At the centre of a regulator's diaphragm, this piece pushes the air valve open and lets excess outlet pressure escape upward. Below it stands the valve's ball end, 2 mm in radius, which must seal even when tilted; round it lie the rubber's inner edge, 10 mm in bore, 1 mm thick with a bead 13 mm across and 0.6 mm deep on its underside, and on top of that a steel plate 1.5 mm thick with an 8.1 mm hole. All three must stay together for life without loose fasteners, and with no outlet pressure the spring presses the set on a fixed stop with 330 N; yearly need 100,000.

A hard ball needs a smooth, slightly yielding seat, and the set needs a permanent joint. Moulded acetal gives both: the shank passes through rubber and plate, and its end is hot-staked into a rim 10.4 mm across, 1.15 mm over the plate's hole all round.

The ball meets a 45° cone at a radius of 1.4 mm, so it seals on a circle however the diaphragm tilts. Above the cone a 1.5 mm hole lets the air out into a wider bore.

A shoulder 0.8 mm above the disc carries the plate. It fixes the rubber's nip at 20%, whatever the staking force. With 330 N on it the shoulder sees 330 / 21 mm² = 16 MPa at most, which acetal takes. The disc below is 18 mm across and 2 mm thick, with a groove for the rubber's bead, and lands flat on the stop.

The model, in CadQuery:

```python
"""Relief seat."""

import cadquery as cq

PLATE_T = 1.5
PLATE_SEAT = 0.8
SHANK_D = 8
RELIEF_T = 2

top = PLATE_SEAT + PLATE_T
rim = [(SHANK_D / 2, top), (5.2, top), (5.2, top + 1.2), (2.5, top + 1.2)]

seat = (
    cq.Workplane("XZ")
    .polyline([
        (1.8, -RELIEF_T), (9, -RELIEF_T), (9, 0), (6.8, 0), (6.7, -0.6), (4.85, -0.6),
        (4.8, PLATE_SEAT), (SHANK_D / 2, PLATE_SEAT), *rim,
        (2.4, 0.3), (0.75, 0.3), (0.75, -0.95),
    ])
    .close()
    .revolve(360, (0, 0, 0), (0, 1, 0))
)

# outer top edge of the rim
seat = seat.edges(">Z").edges(cq.selectors.RadiusNthSelector(-1)).fillet(0.6)

# foot of the bore, where it meets the floor
seat = seat.edges("%CIRCLE").filter(lambda e: abs(e.radius() - 2.4) < 1e-3).fillet(0.6)

result = seat
```
